- Half of the cover just below a robot's right elbow, on the side toward the body.
- Datum: the elbow's centre; x ahead, y toward the body, h downward along the forearm.
- Above: a ball cover of 53 mm radius about the datum, past which this piece swings. The elbow bends 110° forward, with a hard stop at 111°, and the upper arm's cover has a flat on the plane that halves the closed angle. The elbow also twists ±80° under that cover, whose round lower edge lies 44 mm out from the arm's axis and 35 mm above the datum; the controller halts the bend 1° before the covers meet.
- Below: the wrist's cover starts at h 80.5, 51.5 mm in radius, and turns ±90° about the forearm.
- The other half meets this one at y 0 and is screwed to it from outside.
- Frame: a steel bracket with its face at y 24 and 3.4 mm holes at x ±15, h 68. A 6 mm cable bundle runs down it at x 0.
- Guests grip the arm; the elbow can close on the piece with about 40 N.
- 40 a year.

This short half shell is shaped by what moves past it. I print it in resin with a 2.5 mm wall, so that its posts come with it.

It runs from h 32 to h 79.5, which leaves 1 mm to the wrist's cover, and swells to about the same radius there. The upper end is hollowed to 54 mm about the elbow, 1 mm clear of the ball.

In front, a flat slopes through the crook at half the closed angle, (180 - 111)/2 = 34.5°. Without it, the full round would strike the upper arm long before 110°. The two flats face each other only while the arm is untwisted. Twisted by 55° or more, this flat meets the upper arm's round edge at 180 - 34.5 - atan(44/35) = 94°, so there the controller must halt the elbow at 93°. The flat has its own 2.5 mm wall, so the crook stays closed.

Two 9.4 mm posts reach in to the bracket at x ±15. They leave over 20 mm between them for the cables, and take thread-forming screws through the bracket. Three more posts along the seam receive the other half's screws, two in front and one behind.

The part in FreeCAD (millimetres):

```python
"""Right forearm inner cover. z is the height above the floor, with the elbow's centre at z 1103, so h = 1103 - z."""

import FreeCAD as App
import Part
from FreeCAD import Vector

ELBOW_Z = 1103
ELBOW_RANGE = 110
OVERTRAVEL = 1  # degrees from the end of a range to its hard stop
WALL = 2.5  # printed covers
SEAM = 0.4  # between two covers that meet
BALL_R = 53  # shoulder and elbow balls
FOREARM = [(46.5, 1071), (50, 1048), (51.5, 1020), (49.5, 985), (42, 945), (33, 910)]  # radius, z
FOREARM_SEAM = 1023
UNIT_L = 40
X, Y, Z = Vector(1, 0, 0), Vector(0, 1, 0), Vector(0, 0, 1)


def peg(at, along, d, length):
    return Part.makeCylinder(d / 2, length, Vector(at), along)


def block(x0, x1, y0, y1, z0, z1):
    return Part.makeBox(x1 - x0, y1 - y0, z1 - z0, Vector(x0, y0, z0))


FOREARM_T = 4
FOREARM_POSTS = [(-15, 1035), (15, 1035)]
PILOT, POST_D = 2.3, 9.4  # for 2.9 mm thread-forming screws
FAR = 200


def pillars(points, way):
    return [peg(Vector(p) - way * FAR, way, POST_D, 2 * FAR) for p in points]


FOREARM_SEAM_SCREWS = [(41, 0, 1031), (31, 0, 1047), (-41, 0, 1036)]


def ball(y, z, radius):
    return Part.makeSphere(radius, Vector(0, y, z), X, -90, 90, 360)


def crook(wall=0.0):
    """The flat in the crook of the elbow that lets it bend fully."""
    turn = (180 - ELBOW_RANGE - OVERTRAVEL) / 2
    flat = block(-0.7 - wall, 60, -100, 100, -120, 120)
    flat.Placement = App.Placement(Vector(0, 0, ELBOW_Z), App.Rotation(Y, -turn)) * flat.Placement
    return flat


def forearm_body(wall=0.0):
    def at(r, z):
        return Vector(-0.6 * r, 0.8 * r, z)

    line = [(r - wall, z) for r, z in FOREARM]
    (top_r, top), (end_r, end), past = line[0], line[-1], 1 if wall else 0
    curve = Part.BSplineCurve()
    curve.interpolate([at(r, z) for r, z in line])
    rest = [(end_r, end), (0, end), (0, top + past), *[(top_r, top + past)] * past, (top_r, top)]
    sides = Part.makePolygon([at(r, z) for r, z in rest])
    profile = Part.Face(Part.Wire([curve.toShape(), *sides.Edges]))
    return profile.revolve(Vector(0, 0, 0), Z, 360)


def make_forearm_shell():
    """Above the seam of the wrist's twist: the inner half."""
    posts = [(x, UNIT_L / 2 + FOREARM_T, z) for x, z in FOREARM_POSTS]
    part = forearm_body()
    part = part.cut(crook()).cut(block(-FAR, FAR, -FAR, FAR, 800, FOREARM_SEAM + 0.5))

    cavity = forearm_body(WALL).cut(crook(WALL))
    for post in pillars(FOREARM_SEAM_SCREWS, Y) + [peg(p, Y, POST_D, 40) for p in posts]:
        cavity = cavity.cut(post)
    part = part.cut(cavity)
    part = part.cut(ball(0, ELBOW_Z, BALL_R + 1))

    # All that lies beyond the seam
    part = part.common(block(-1000, 1000, SEAM / 2, 500, -100, 1900))

    # The posts reach across the seam, and take the screws
    part = part.multiFuse([peg(Vector(p) - Y * (SEAM / 2), Y, 6, 1) for p in FOREARM_SEAM_SCREWS]).removeSplitter()
    for p in FOREARM_SEAM_SCREWS:
        part = part.cut(peg(Vector(p) - Y, Y, PILOT, 9))
    for p in posts:
        part = part.cut(peg(p, Y, PILOT, 10))
    return part


result = make_forearm_shell()
Part.show(result)
```
